- Lifts one corner of a quadcopter. It turns anticlockwise seen from above, at up to 8,000 rpm.
- Needed: 8.5 N of thrust from no more than 0.14 N m.
- It sits on a motor's 12 mm round seat, over a 6 mm stud that stands 15 mm high. Only the stud's top 9 mm is threaded; a nut with a 12 mm flange clamps the hub and needs at least 6 mm of stud.
- The neighbouring rotor's axis is 318 mm away, and discs should stay 50 mm apart.
- Used over grass and dust, so tips get nicked and owners replace them.
- 20,000 a year.

Discs 50 mm apart on 318 mm centres allow 268 mm. I take 254 mm, because a large disc needs less power for the same thrust. Pitch is 114 mm.

Glass-filled nylon, PA6-GF30, moulds the twisted blade in one shot and stays stiff when thin. The part is gated at the hub so that both blades fill alike, and the bore is reamed to 6.03 mm afterwards to run true on the stud.

The hub is 8 mm thick. It has to exceed 6 mm, or the nut would run onto plain stud, and it leaves 7 mm of stud for the nut.

Blades thin from 4 mm at the root to 1.2 mm at the tip, with edges of 0.8 mm so that the mould fills. At the hub's edge, radius 7 mm, half the thrust acting near radius 90 mm makes 0.35 N m. With a modulus of about 11 mm³ that is 32 MPa in bending. The blade's own pull, 0.0061 kg × 0.058 m × (838 rad/s)² = 248 N, adds about 9 MPa. Near the hub I flatten the twist, because the full pitch angle there would make the blade taller than the hub.

The model, in CadQuery:

```python
"""Anticlockwise propeller. Turns anticlockwise, seen from above. z = 0 is the middle of its hub, 4 mm above the motor's seat."""

import math
import cadquery as cq

HUB_D, HUB_T, HUB_BORE, PROP_PITCH, BLADE_EDGE = 14, 8, 6.03, 114, 0.8  # blade edges thick enough to fill
BLADE = ((5, 8.6, 4, 0), (12, 10.5, 4, 0.2), (21, 14.5, 3.8, 0.65), (31, 20.5, 3.4, 0.92), (42, 25, 3, 1), (53, 26.5, 2.7, 1),
         (66, 25.5, 2.4, 1), (80, 22.5, 2.1, 1), (95, 19, 1.8, 1), (109, 15, 1.6, 1), (120, 11, 1.4, 1), (127, 6.5, 1.2, 1))
AEROFOIL = ((0, 0), (0.08, 0.62), (0.3, 1), (0.65, 0.7), (1, 0))  # share of the chord, share of the thickness


def revolved(points):
    """A body of revolution about z, from (radius, z) points."""
    return cq.Workplane("XZ").polyline(points).close().revolve(360, (0, 0, 0), (0, 1, 0))


def blade_rise(radius, width, share):
    """How far the leading edge stands above the trailing edge."""
    return width * math.tan(share * math.atan(PROP_PITCH / (2 * math.pi * radius)))


def blade_section(radius, width, thick, share):
    rise, body = blade_rise(radius, width, share), thick - BLADE_EDGE
    upper = 0.5 + 0.35 * share  # share of the thickness above the chord
    back, face = ([cq.Vector(radius, width * (0.5 - u), rise * (0.5 - u) + s * BLADE_EDGE / 2 + part * body * t) for u, t in AEROFOIL]
                  for s, part in ((1, upper), (-1, upper - 1)))
    edges = [cq.Edge.makeSpline(run, parameters=[math.sqrt(u) for u, _ in AEROFOIL]) for run in (back, face)]
    return cq.Wire.assembleEdges([*edges, cq.Edge.makeLine(back[0], face[0]), cq.Edge.makeLine(back[-1], face[-1])])


r, h, bore = HUB_D / 2, HUB_T / 2, HUB_BORE / 2
hub = revolved([(0, -h), (r - 0.1, -h), (r, 0), (r - 0.1, h), (0, h)])
blade = cq.Workplane(obj=cq.Solid.makeLoft([blade_section(*row) for row in BLADE]))
propeller = (
    hub.union(blade)
    .union(blade.rotate((0, 0, 0), (0, 0, 1), 180))
    .cut(cq.Workplane("XY").circle(bore).extrude(h, both=True))
)

result = propeller
```
